- Drives the hollow input shaft of a robot's forearm reducer from a toothed belt.
- Shaft end, the datum (z = 0, z away from the reducer): 32 outside, 19 bore, six M3 threads 9 deep on a 25.5 circle.
- Belt: round-tooth, 3 mm pitch, 9 wide, with its middle at z = 7.5. The ratio needs 40 teeth.
- The motor's pulley has flanges on both sides. The belt must slip on here last.
- A tapered cable guard tube, 17.3 across at z = 0 and 17.1 at z = 12.5, passes through and turns far more slowly.
- Torque 0.5 N m, three times that at peak, at up to 3,750 rpm.
- Behind sealed covers; 2,000 a year.

A solid hub with a set screw is impossible here, because the cables need the middle. The pulley is therefore a ring screwed to the end of the shaft. It keeps the shaft's 19 mm bore, which clears the guard tube by at least 0.8 mm all round.

A lip 2 mm deep reaches over the 32 mm shaft and centres the pulley. Six M3 screws go right through its 12.5 mm length. At 2.2 kN each they hold about 25 N m by friction, against 1.5 N m at peak, so it needs no key. Between the screw holes and the floors of the grooves 3 mm of metal are left.

The toothed face is 9.5 mm wide for the 9 mm belt, and the hub behind it is turned just below the groove floors so that the cutter runs out freely. It has no flanges: the motor's pulley guides the belt, and the belt slips on from the end.

6061-T6 is light at 3,750 rpm and easy to cut. The body is turned and the grooves are milled.

The model, in CadQuery:

```python
"""Roll pulley."""

import math
import cadquery as cq

LEAD = 0.5  # lead-in chamfer
CLEAR = 3.4  # M3 screw
SHAFT_D, SHAFT_END, BORE = 32, -35.5, 19  # hollow shaft of reducer 4
BOLT_PCD, BOLT_COUNT = 25.5, 6  # in the end of the hollow shaft
PITCH, WIDTH, DRIVEN = 3, 9, 40  # HTD round tooth
BELT_UP = 13  # middle of the belt above the motor's face
LAND, TOOTH_HEIGHT = 0.381, 1.17  # land inside the pitch line, tooth height

ROLL_SEAT = 68  # of reducer 4
MOTOR_4_X = 12

HOLLOW_PULLEY_L = ROLL_SEAT + SHAFT_END - MOTOR_4_X - BELT_UP + WIDTH / 2 + 0.5
HOLLOW_PULLEY_FACE = WIDTH + 0.5

# Radius of the pulley's rim, radius at which the centre of a groove's round floor lies, and that floor's radius
radius = 1
rim = DRIVEN * PITCH / (2 * math.pi) - LAND
centre = rim - TOOTH_HEIGHT - 0.1 + radius

hub, pilot, bore, length = centre - radius - 0.2, SHAFT_D / 2, BORE / 2, HOLLOW_PULLEY_L
teeth = length - HOLLOW_PULLEY_FACE
profile = [
    (bore, 0), (pilot, 0), (pilot, -1.7), (pilot + 0.3, -2), (hub, -2), (hub, teeth),
    (rim, teeth), (rim, length), (bore + LEAD, length), (bore, length - LEAD),
]

pulley = cq.Workplane("XZ").polyline(profile).close().revolve(360, (0, 0, 0), (0, 1, 0))

grooves = (
    cq.Workplane("XY", origin=(0, 0, teeth))
    .polarArray(centre + 2, 0, 360, DRIVEN)
    .slot2D(4 + 2 * radius, 2 * radius)
    .extrude(HOLLOW_PULLEY_FACE)
)
pulley = pulley.cut(grooves)

screw_holes = (
    cq.Workplane("XY", origin=(0, 0, -0.5))
    .polarArray(BOLT_PCD / 2, 0, 360, BOLT_COUNT)
    .circle(CLEAR / 2)
    .extrude(length + 1)
)
result = pulley.cut(screw_holes)
```
